Each of a gripper's two arms is a pair of plates held apart at four points. At two of these points a belt idler sits between the plates.

- Plates: 8 mm thick, inner faces 36 mm apart.
- Holes in the plates: 4.5 mm round at two points; at the idlers, slots 4.5 mm wide in which the assembly is shifted to tension the belt and then locked.
- Idlers and their spacer sleeves have a bore of 8 mm and fill the whole height.
- The belt presses an idler sideways with up to 220 N, centred 9 mm from one plate.
- Meltwater and cold air reach the arm.
- Eight in a robot, 32 a year.

The idler's bore asks for 8 mm, and bright bar comes at that size with a good surface. So the pin is simply cut from 303 stainless, faced to 36 mm and tapped at both ends. Nothing needs turning down, and it will not rust under the sleeves.

Each end has an M4 thread, which suits the 4.5 mm holes and takes 8 mm of a screw. The screws clamp the plate against the pin's end faces. That works in a round hole and anywhere along a slot, so one pin serves all four points.

The belt's 220 N, 9 mm from one end, bends the pin by 220 × 9 × 27 / 36 = 1,485 N mm. The section there is still hollow from the thread, with a modulus of 47 mm³, and sees about 32 MPa. The ends have a 0.4 mm chamfer, so sleeves slide on easily.

CAD program (CadQuery, mm):

```python
"""Short pin."""

import cadquery as cq

PITCH = 0.7  # ISO 261 coarse
GRIP_T = 8
ARM_LOW = 102
ARM_HIGH = 146
ARM_FLOOR = ARM_LOW + GRIP_T
PIN_D = 8

d = PIN_D
length = ARM_HIGH - ARM_FLOOR
size = 4
engaged = 8

# Threads blind from both ends, with the tap drill's room below
depth = engaged + 2
tap_drill = round(size - PITCH + 0.01, 1)
drill_depth = depth + 3 * PITCH

post = (
    cq.Workplane("XY")
    .circle(d / 2)
    .extrude(length)
    .faces("<Z or >Z")
    .edges()
    .chamfer(0.4)
    .faces("<Z")
    .workplane(origin=(0, 0, 0))
    .cboreHole(tap_drill, size, depth, drill_depth)
    .faces(">Z")
    .workplane(origin=(0, 0, length))
    .cboreHole(tap_drill, size, depth, drill_depth)
)

result = post
```
